- Purpose: hold down the lid of an outdoor electronics box with no screw through the lid's top.
- The box's two side panels stand 116 mm apart. Each has a 4 mm hole for an M3 x 8 screw, 4 mm below the lid's underside.
- The lid has two blind M3 threads in its underside, 4.8 mm deep, 42 mm either side of the middle and in line with the panel holes. M3 x 12 screws are to be used there.
- Someone may pick the whole kit up by the lid: 40 N.
- Opening the box should take two screws, reached from the sides.
- Quantity: 300 a year.

A bar across the box does both jobs: the lid is screwed to it from below, and the side panels hold its ends. Undoing the two end screws frees lid and bar together.

It is 8 mm square bar in 6061-T6, sawn to 116 mm so that it just fills the space between the panels. With 8 mm of height its axis lies 4 mm below the lid, level with the panel holes. An M3 x 12 screw through it reaches 4 mm into the lid's thread.

The ends are tapped M3, 8 mm deep, with 2.5 mm of metal round the thread. The 3.4 mm cross holes sit 16 mm from the ends, clear of those threads.

Lifting puts 20 N on each cross hole: 20 x 16 / ((8 - 3.4) x 8² / 6) = 6.5 MPa, so the section has plenty in hand. The bar is tumbled and anodised.

The part in build123d (millimetres):

```python
"""Lid bar."""

import math
from build123d import *

M3_CLEAR = 3.4
SHELL_L = 116
BOSS_THREAD = 8
BAR = 8
BAR_SCREW_X = 42
UP = (Align.CENTER, Align.CENTER, Align.MIN)


def place(origin, z, x=None):
    return Plane(origin, x_dir=x, z_dir=z).location


def bore(origin, way, d, depth, point=False):
    """A round hole from origin along way, flat at the bottom or with a drill's point."""
    with Locations(place(origin, way)):
        Cylinder(d / 2, depth, align=UP, mode=Mode.SUBTRACT)
        if point:
            with Locations((0, 0, depth)):
                Cone(d / 2, 0, d / 2 / math.tan(math.radians(70)), align=UP, mode=Mode.SUBTRACT)


TAP_DRILL = {2: 1.6, 2.5: 2.05, 3: 2.5, 4: 3.3, 5: 4.2, 6: 5}


def drilled_depth(d, depth):
    """How deep a blind thread is drilled: three pitches under it."""
    return round(depth + 3 * (d - TAP_DRILL[d]), 1)


def tapped(origin, way, d, depth):
    bore(origin, way, d, depth)
    bore(origin, way, TAP_DRILL[d], drilled_depth(d, depth), point=True)


with BuildPart() as bar:
    Box(SHELL_L, BAR, BAR)
    for side in (-1, 1):
        tapped((side * SHELL_L / 2, 0, 0), (-side, 0, 0), 3, BOSS_THREAD)
        bore((side * BAR_SCREW_X, 0, BAR / 2), (0, 0, -1), M3_CLEAR, BAR)

result = bar.part
```
